A joint drive needs its motor centred over the gear, and the gear's grease kept in. 180 a year.

Datum is the housing's end face, z toward the motor, angles from the limb's upward direction.

- **Housing:** 54 mm H7 bore, four M4 threads on an 80 mm circle at 45° and every 90° on. In the bore the gear ring ends at z −7. A turning hub of 34 mm reaches z −4, and its 12 mm neck z +1.
- **Motor:** 68 mm across, 470 g, pilot 28 mm by 2 long, three M4 threads on a 38 mm circle at 60°, 180° and 300°, open toward the gear.
- **Guard over the motor:** held by two M3 screws on the 80 mm circle at ±110°.
- **Outer cover:** inside radius 48 mm.

The motor's torque peaks at 0.5 Nm. Every gram counts.

Concentricity decides the process: the spigot and the bore for the motor's pilot are turned in one chucking, then the plate is drilled and milled round its ears. The load is small, so 6061-T6 is enough.

The spigot is 5 mm long and ends 2 mm short of the gear ring. Its groove holds a 51.5 by 1.5 mm O-ring, which the 54 mm bore squeezes by 0.25 mm, about 17%. Inside, the spigot is opened to 47 mm: that clears the 34 mm hub and leaves room for the heads of the motor screws, which go in from the gear side. They must be button heads: 2.2 mm high, these stay 1.8 mm off the turning hub, where a cap head of 4 mm would touch it.

The plate itself is 4 mm thick and 73 mm across. Only six ears reach out to the 80 mm circle, four for the housing screws and two tapped M3 for the guard. They end at radius 44.5, inside the cover. A ring pocket under the motor, 2.5 mm deep, takes out metal that carries little.

CAD program (CadQuery, mm):

```python
"""Motor plate. The housing's end face, the brief's datum, lies at z 52 here; Z runs toward the motor, X up the limb."""

import math
import cadquery as cq

SIDES = (1, -1)
LEAD = 0.5                      # lead-in chamfer
SLIP = 0.04                     # off a pilot's diameter
CLEAR = {3: 3.4, 4: 4.5, 5: 5.5, 6: 6.6}
PLATE_TROUGH = (50, 64, 53.5)
HOUSING_TOP = 52
PLATE_D, PLATE_T, PLATE_PCD, SPIGOT_D, SPIGOT_L, PLATE_POCKET, PLATE_EAR = 73, 4, 80, 54, 5, 47, 9
ORING_D = 51.5
ORING_GROOVE = 2
MOTOR_Z = HOUSING_TOP + PLATE_T
MOTOR_PILOT = 28
MOTOR_PCD = 38


def polar(r, angle):
    return r * math.cos(math.radians(angle)), r * math.sin(math.radians(angle))


def circle_of(pcd, count, start=0):
    return [polar(pcd / 2, start + 360 * k / count) for k in range(count)]


MOTOR_SCREWS = circle_of(MOTOR_PCD, 3, 60)
PLATE_SCREWS = circle_of(PLATE_PCD, 4, 45)
GUARD_SCREWS = [polar(PLATE_PCD / 2, side * 110) for side in SIDES]
CENTRE = [(0, 0)]


def bore(d, z0, z1, spots=CENTRE):
    return cq.Workplane("XY", origin=(0, 0, z0)).pushPoints(spots).circle(d / 2).extrude(z1 - z0)


def trough(inside, outside, floor, top):
    """A ring pocket about Z."""
    return cq.Workplane("XY", origin=(0, 0, floor)).circle(outside / 2).circle(inside / 2).extrude(top - floor)


def turned(profile):
    """Revolves corners (diameter, z) about Z."""
    points = [(d / 2, z) for d, z in profile]
    return cq.Workplane("XZ").polyline(points).close().revolve(360, (0, 0, 0), (0, 1, 0))


SPIGOT_Z, ORING_Z = HOUSING_TOP - SPIGOT_L, HOUSING_TOP - SPIGOT_L / 2


def motor_plate():
    ears = bore(PLATE_EAR, HOUSING_TOP, MOTOR_Z, PLATE_SCREWS + GUARD_SCREWS)
    return (
        cq.Workplane("XY", origin=(0, 0, HOUSING_TOP))
        .circle(PLATE_D / 2)
        .extrude(PLATE_T)
        .union(ears)
        .faces(">Z")
        .wires()
        .toPending()
        .offset2D(6)
        .offset2D(-6)
        .extrude(-PLATE_T, combine=False)
    )


d, low, high = SPIGOT_D - SLIP, ORING_Z - ORING_GROOVE / 2, ORING_Z + ORING_GROOVE / 2
spigot = turned([
    (PLATE_POCKET, SPIGOT_Z), (d - 2 * LEAD, SPIGOT_Z), (d, SPIGOT_Z + LEAD), (d, low), (ORING_D, low),
    (ORING_D, high), (d, high), (d, HOUSING_TOP), (PLATE_POCKET, HOUSING_TOP),
])

result = (
    motor_plate()
    .union(spigot)
    .cut(bore(MOTOR_PILOT, HOUSING_TOP, MOTOR_Z))
    .cut(trough(*PLATE_TROUGH, MOTOR_Z))
    .cut(bore(CLEAR[4], HOUSING_TOP, MOTOR_Z, PLATE_SCREWS + MOTOR_SCREWS))
    .cut(bore(3, HOUSING_TOP, MOTOR_Z, GUARD_SCREWS))
)
```
